To go back to the same place after a tool change, a bent tool plate has to be centred on a robot's flange. The flange has a recess of Ø31.5 H7, 6 mm deep; the plate is 6 mm thick, lies flat on the flange and has a Ø12 hole on the same axis. This part fills the step between the two. It must stay with the plate when the tool comes off, must not hold the plate away from the flange, and may not stand out of the plate's far face. Four screws elsewhere carry the load. Yearly number: 3,000.

Both fits must share one axis, so the disc is turned from 6061-T6 bar with its two diameters true to each other.

The large end is Ø31.48, which slips into the recess with a few hundredths of play. It is 4 mm high: enough to guide, and 2 mm short of the recess's floor, so the plate always seats on the flange first.

The stub is Ø12.04 for the Ø12 hole. This press fit keeps the disc in the plate without a screw. At 5 mm long it ends 1 mm inside the plate's far face. Both ends have a 0.5 mm chamfer, to start the press fit and to find the recess. With no load to carry, the disc stays solid and plain.

The part in CadQuery (millimetres):

```python
"""Centring disc."""

import cadquery as cq

SLIP = 0.02  # on the diameter of a pilot, H7/g6
LEAD = 0.5  # lead-in chamfer
TOOL_RECESS = (31.5, 6)
CENTRING_H = 4
CENTRING_STUB = (12, 5)

stub, pilot = (CENTRING_STUB[0] + 0.04) / 2, (TOOL_RECESS[0] - SLIP) / 2

result = (
    cq.Workplane("XY")
    .circle(pilot)
    .extrude(CENTRING_H)
    .faces(">Z")
    .edges()
    .chamfer(LEAD)
    .faces("<Z")
    .workplane()
    .circle(stub)
    .extrude(CENTRING_STUB[1])
    .faces("<Z")
    .edges()
    .chamfer(LEAD)
)
```
